A flat ring that turns a mop cloth under a robot is centred by four of these, and hangs on them when the robot is lifted. The ring's ABS rail has an inner radius of 85.5 mm and lies 8.5 to 10.5 mm above the floor; it turns at 46 rpm and must be free to float 1.2 mm up and down. Below the rail the ring's wall starts at radius 89.7. Each of the four turns on a fixed post at radius 79.25, 5.5 mm across at its foot and 5.64 at a shoulder 14.4 mm above the floor. A cup on the base plate, 8.5 mm across, surrounds the post's foot from 5.6 up to 8.4 mm. Ring and damp cloth weigh 1.3 N. It is wet there, nobody oils it, and 800,000 are needed a year.

It runs wet and unoiled against ABS, on the post and on the rail, at 46 × 171 / 12 = 655 rpm. Acetal slides well in both places and hardly takes up water, so the roller is moulded in it.

The barrel is 12 mm across, which leaves 0.25 mm to the rail: the ring is centred but can't bind between four rollers. The barrel reaches up to 14 mm, beyond the rail's highest place.

A flange of 18 mm reaches 2.75 mm under the rail. Its top is at 7.3 mm, exactly the 1.2 mm that the ring may sink. When the robot is lifted, each flange carries about 0.33 N.

The bore is 5.8 mm, free on the post's thickest part. Below, it widens to 9 mm and swallows the cup, whose top carries the roller; 0.4 mm of end play remains under the post's shoulder. The mould parts at the flange, so the running face has no seam.

The model, in build123d:

```python
"""Ring roller."""

import math
from build123d import *

DRAFT = 1
LEAD = 0.3  # lead-in of bores and spigots
PLAY = 0.15  # a side, between mouldings
BOSS_D = 5.5
PLATE_TOP = 5.6
SEAT_DEEP = 0.8
RING_FLOAT = 1.2  # the ring floats this far up and down, so the flange's top lies this far below the rail
RAIL_Z = 8.5
ROLLER_D = 12
ROLLER_FLANGE_D = 18
ROLLER_TOP = 14
ROLLER_Z = PLATE_TOP + 0.4
ROLLER_POST_Z = 7.6
PLATE_CUP_D = 8.4


def lean(height, draft=DRAFT):
    return abs(height) * math.tan(math.radians(draft))


def turned(*corners):
    """A body of revolution about Z, from the corners (r, z) of its section; a third number rounds that corner."""
    with BuildPart() as body:
        with BuildSketch(Plane.XZ) as section:
            Polygon(*[corner[:2] for corner in corners], align=None)
            for r, z, radius in (corner for corner in corners if len(corner) == 3):
                fillet(section.vertices().sort_by_distance((r, z, 0))[0], radius)
        revolve(axis=Axis.Z)
    return body.part


def bore(d, mouth, end, draft=0):
    """A cored hole with a lead-in at its mouth, d across at its far end."""
    wide = d / 2 + lean(end - mouth, draft)
    return turned((0, mouth), (wide + LEAD, mouth), (wide, mouth + math.copysign(LEAD, end - mouth)), (d / 2, end), (0, end))


def through(d, low, high):
    """A hole with a lead-in at each end."""
    return turned((0, low), (d / 2 + LEAD, low), (d / 2, low + LEAD), (d / 2, high - LEAD), (d / 2 + LEAD, high), (0, high))


r, flange, top = ROLLER_D / 2, ROLLER_FLANGE_D / 2, RAIL_Z - RING_FLOAT
with BuildPart() as roller:
    add(turned((0, ROLLER_Z), (flange - LEAD, ROLLER_Z), (flange, ROLLER_Z + LEAD), (flange, top), (r + 0.02, top), (r - 0.05, ROLLER_TOP - 1), (r - 1, ROLLER_TOP), (0, ROLLER_TOP)))
    add(bore(PLATE_CUP_D + 0.6, ROLLER_Z, ROLLER_POST_Z + SEAT_DEEP), mode=Mode.SUBTRACT)
    add(through(BOSS_D + 2 * PLAY, ROLLER_POST_Z + SEAT_DEEP, ROLLER_TOP), mode=Mode.SUBTRACT)

result = roller.part
```
